Frame side of a drone arm's folding joint. Datum: middle of the joint face, x outward, z up, in mm.

- Frame: plates 2 thick, faces at z ±20, reaching out to x −89. Both have 10.00 holes at (−103, 0) and (−124, 0), and M4 bolts at x −97 and −128, y ±21.4.
- Hinge: 10 mm pin upright at (0, 40), in two flanged bushes (12 outside, 11 deep, flange 18 x 1). The arm's fork is 30 high inside; its stop face lies 12 from the pin and reaches to y 48 when shut, and the arm must stop at 130° open.
- A 5 mm lock pin points at the hinge axis at z 0. Its tip stands 12 from the axis when drawn and 7 when in. It must enter when shut and anywhere from 118° to 130°.
- A 20 mm wide latch hook drops behind x −10, between z 26 and 31.
- The faces seal with a 39 x 2.5 O-ring; a 10 mm harness passes through.

The rotor lifts 216 N at x 460. Wet. 400 a year.

Bores, hinge and frame seat must line up, so I mill the socket from one block of 6061 in three set-ups, the third on a rotary table for the joint face and the two lock holes, and anodise it.

The shank is 50 x 40 mm and fills the space between the plates. Two spigots on its top and two below, 9.97 mm, take the moment; the bolts only clamp. Outboard of the plates it narrows to a round neck of 44 mm with a 36 mm bore. At its inner end that neck carries 216 N x 544 mm = 118 N m, or 25 MPa.

The hinge tongue is 27.8 mm thick, which with two bush flanges leaves 0.2 mm in the fork. A heel on it meets the arm's stop face at 130 degrees. The lock hole is 5.2 mm for the shut position and 7.4 mm, centred on 124 degrees, for the stowed range.

The O-ring groove is 2.15 mm deep and squeezes the cord 14 % when the faces meet. The bore's mouth is rounded 1 mm where the harness slides.

CAD program (CadQuery, mm):

```python
"""Arm socket A."""

import math
import cadquery as cq

SIDES = (-1, 1)  # toward -y, toward +y
CLEAR = {3: 3.4, 4: 4.5, 5: 5.5, 6: 6.6}  # ISO 273 medium
LEAD_IN = 0.5


def sin(degrees):
    return math.sin(math.radians(degrees))


def cos(degrees):
    return math.cos(math.radians(degrees))


BOX_H = 40
ARM_BORE = 36
FOLD_RANGE = 130
PIN_Y = 40
LUG_R = 11
LUG_BLEND = 5.1
FLANGE_W, FLANGE_H, FLANGE_R = 50, 48, 10
TONGUE_H = 27.8
BUSH_D = 12
HEEL = (5, 8)  # the face on the tongue that ends the fold
POST_X = 12
LOCK_SEATS = {0: 5.2, 124: 7.4}  # angle of fold and hole: the arm's lock pin enters only when the arm is right home, or stowed at 118 to 130
SOCKET_MOUTH = 1
SPIGOT_X, SPIGOT_D, SPIGOT_H, SPIGOT_PLAY = (-103, -124), 10, 1.8, 0.03  # they take the arm's moment into the frame's plates
SOCKET_L, SOCKET_HEAD, SOCKET_COLLAR, SOCKET_FLANGE, NECK_D, NECK_R = 134, 88, 4, 12, 44, 6
SOCKET_BOLTS, SOCKET_BOLT_Y, SCALLOP_R, SCALLOP_DEEP = (-97, -128), 21.4, 12, 4.5
SEAL_ID = 39
GROOVE_W = 3.3
GROOVE_DEEP = 2.15
CATCH_L, CATCH_W, CATCH_TOP = 10, 20, 31


def block(x, y, z):
    """A box between two values on each axis."""
    return (
        cq.Workplane("XY")
        .box(x[1] - x[0], y[1] - y[0], z[1] - z[0])
        .translate((sum(x) / 2, sum(y) / 2, sum(z) / 2))
    )


def both(size):
    return -size / 2, size / 2


def tangent_from(point, radius):
    """Where a line from the point touches the circle about the origin, on the clockwise side."""
    angle = math.atan2(point[1], point[0]) - math.acos(radius / math.hypot(*point))
    return radius * math.cos(angle), radius * math.sin(angle)


def pin_polar(radius, angle, aside=0):
    return radius * cos(angle) - aside * sin(angle), PIN_Y + radius * sin(angle) + aside * cos(angle)


def hinge_lug(root):
    """A hinge lug: round the pin, back to the flange's side at x = -root, and blended into the fold's face."""
    side = FLANGE_W / 2
    touch = tangent_from((-root, side - PIN_Y), LUG_R)
    return (
        cq.Workplane("XY")
        .workplane(offset=-TONGUE_H / 2)
        .moveTo(0, 0)
        .lineTo(-root, 0)
        .lineTo(-root, side)
        .lineTo(touch[0], PIN_Y + touch[1])
        .threePointArc((LUG_R, PIN_Y), (0, PIN_Y - LUG_R))
        .close()
        .extrude(TONGUE_H)
        .edges(cq.selectors.NearestToPointSelector((0, PIN_Y - LUG_R, 0)))
        .fillet(LUG_BLEND)
    )


GROOVE_D = SEAL_ID + 0.2 + GROOVE_W  # its middle; the ring is stretched on

toe = pin_polar(POST_X, FOLD_RANGE, HEEL[0])
touch = tangent_from((toe[0], toe[1] - PIN_Y), LUG_R)
heel = [(0, PIN_Y), (touch[0], PIN_Y + touch[1]), toe, pin_polar(POST_X, FOLD_RANGE, HEEL[1]), (-SOCKET_FLANGE, PIN_Y - LUG_R)]

socket = (
    block((-SOCKET_HEAD / 2, 0), both(FLANGE_W), both(FLANGE_H))
    .edges("|X")
    .fillet(FLANGE_R)
    .union(block((-SOCKET_HEAD, -SOCKET_HEAD / 2), both(FLANGE_W), both(FLANGE_H)))
    .union(hinge_lug(SOCKET_FLANGE + 4))
)

# leaves a round neck between collar and flange
groove_l = SOCKET_HEAD - SOCKET_COLLAR - SOCKET_FLANGE
groove = (
    cq.Sketch()
    .push([(-SOCKET_FLANGE - groove_l / 2, NECK_D / 2 + FLANGE_W / 2)])
    .rect(groove_l, FLANGE_W)
    .reset()
    .vertices()
    .fillet(NECK_R)
)
socket = socket.cut(cq.Workplane("XY").placeSketch(groove).revolve(360, (0, 0, 0), (1, 0, 0)))

socket = socket.union(
    cq.Workplane("XY").workplane(offset=-TONGUE_H / 2).polyline(heel).close().extrude(TONGUE_H)
)

# lies between the frame's plates
scallops = (
    cq.Workplane("XY")
    .workplane(offset=-BOX_H / 2)
    .pushPoints([(sum(SOCKET_BOLTS) / 2, s * (FLANGE_W / 2 + SCALLOP_R - SCALLOP_DEEP)) for s in SIDES])
    .circle(SCALLOP_R)
    .extrude(BOX_H)
)
shank = (
    block((-SOCKET_L, -SOCKET_HEAD), both(FLANGE_W), both(BOX_H))
    .edges("|Z and <X")
    .fillet(3)
    .cut(scallops)
)
spigots = (
    cq.Workplane("XY")
    .workplane(offset=-BOX_H / 2 - SPIGOT_H)
    .pushPoints([(x, 0) for x in SPIGOT_X])
    .circle((SPIGOT_D - SPIGOT_PLAY) / 2)
    .extrude(BOX_H + 2 * SPIGOT_H)
    .faces("|Z")
    .edges()
    .chamfer(LEAD_IN)
)
catch = block((-CATCH_L, 0), both(CATCH_W), (0, CATCH_TOP))
socket = socket.union(shank).union(spigots).union(catch)

bolt_holes = (
    cq.Workplane("XY")
    .workplane(offset=-BOX_H / 2)
    .pushPoints([(x, s * SOCKET_BOLT_Y) for x in SOCKET_BOLTS for s in SIDES])
    .circle(CLEAR[4] / 2)
    .extrude(BOX_H)
)
pin_hole = (
    cq.Workplane("XZ", origin=(0, PIN_Y, 0))
    .polyline([
        (0, -TONGUE_H / 2),
        (BUSH_D / 2 + LEAD_IN, -TONGUE_H / 2),
        (BUSH_D / 2, -TONGUE_H / 2 + LEAD_IN),
        (BUSH_D / 2, TONGUE_H / 2 - LEAD_IN),
        (BUSH_D / 2 + LEAD_IN, TONGUE_H / 2),
        (0, TONGUE_H / 2),
    ])
    .close()
    .revolve(360, (0, 0, 0), (0, 1, 0))
)
arm_bore = cq.Workplane("YZ").circle(ARM_BORE / 2).extrude(-SOCKET_L)
socket = socket.cut(bolt_holes).cut(pin_hole).cut(arm_bore)

for angle, d in LOCK_SEATS.items():
    seat = cq.Plane(origin=(*pin_polar(POST_X, angle), 0), xDir=(0, 0, 1), normal=(-cos(angle), -sin(angle), 0))
    socket = socket.cut(cq.Workplane(seat).circle(d / 2).extrude(POST_X - BUSH_D / 3))

socket = (
    socket.edges("%CIRCLE")
    .filter(lambda e: abs(e.radius() - ARM_BORE / 2) + abs(e.Center().x) < 0.01)
    .fillet(SOCKET_MOUTH)
)

seal_groove = (
    cq.Workplane("YZ")
    .circle((GROOVE_D + GROOVE_W) / 2)
    .circle((GROOVE_D - GROOVE_W) / 2)
    .extrude(-GROOVE_DEEP)
)
result = socket.cut(seal_groove)
```
